Two ball bearings on a 19.995 mm motor shaft need their inner rings, 20 mm bore and 25.4 mm outside, held apart. Taking the lower ring's upper face as zero, the other ring's face is at 23 mm; the space around is a fixed 32 mm bore, and the part goes in before the shaft, which must then find its way through. The rings are clamped with about 5 kN, lift can add 686 N, everything here turns at up to 3,640 rpm, and 500 are wanted a year.

This is a plain compression sleeve with one complication: it has to wait in the middle of the bore until the shaft arrives.

It is turned from 303 stainless, which cuts cleanly and doesn't rust. The length is 23. The outside is 24, smaller than the inner rings, so it can't touch the bearing shields. The bore is 20.1, which clears the shaft, and a 0.5 chamfer at each end leads the shaft in.

The chamfers leave about 80 mm² at each end face. Clamp and lift together give 5,686 / 80 = 71 MPa, which the steel carries easily.

A collar 31.4 across and 2 wide stands at mid-length. It centres the spacer within 0.3 in the fixed bore before the shaft comes. Once the shaft holds it, the collar turns clear. Both ends are alike, so it can't go in the wrong way round.

The part in OpenSCAD (millimetres):

```openscad
// Spacer. Alike at both ends. The collar centres it in the fixed bore within 0.3 until the shaft comes through.
//
// The lower ring's upper face, the brief's zero, is at z = 18 here.

$fn = 96;

edge = 0.3;
lead_in = 0.5;
bearing_w = 9;
lower_bearing_z = 9;
upper_bearing_z = 41;
spacer_d = 24;
spacer_bore = 20.1;
collar_d = 31.4;
collar_w = 2;
step_z = lower_bearing_z + bearing_w;

// Half of a turned section. A corner is [diameter, z, chamfer], with 0 for a sharp corner.
module half_section(corners) {
    n = len(corners);
    points = [for (c = corners) [c[0] / 2, c[1]]];
    polygon([
        for (i = [0 : n - 1])
            let (p = points[i], size = corners[i][2])
            each size == 0
                ? [p]
                : [for (q = [points[(i + n - 1) % n], points[(i + 1) % n]])
                      p + size * (q - p) / norm(q - p)]
    ]);
}

collar_z = (step_z + upper_bearing_z - collar_w) / 2;
spacer_outside = [
    [spacer_d, upper_bearing_z, edge],
    [spacer_d, collar_z + collar_w, 0],
    [collar_d, collar_z + collar_w, lead_in],
    [collar_d, collar_z, lead_in],
    [spacer_d, collar_z, 0],
    [spacer_d, step_z, edge]
];
spacer_inside = [
    [spacer_bore, step_z, lead_in],
    [spacer_bore, upper_bearing_z, lead_in]
];

module spacer() {
    rotate_extrude()
        half_section(concat(spacer_outside, spacer_inside));
}

spacer();
```
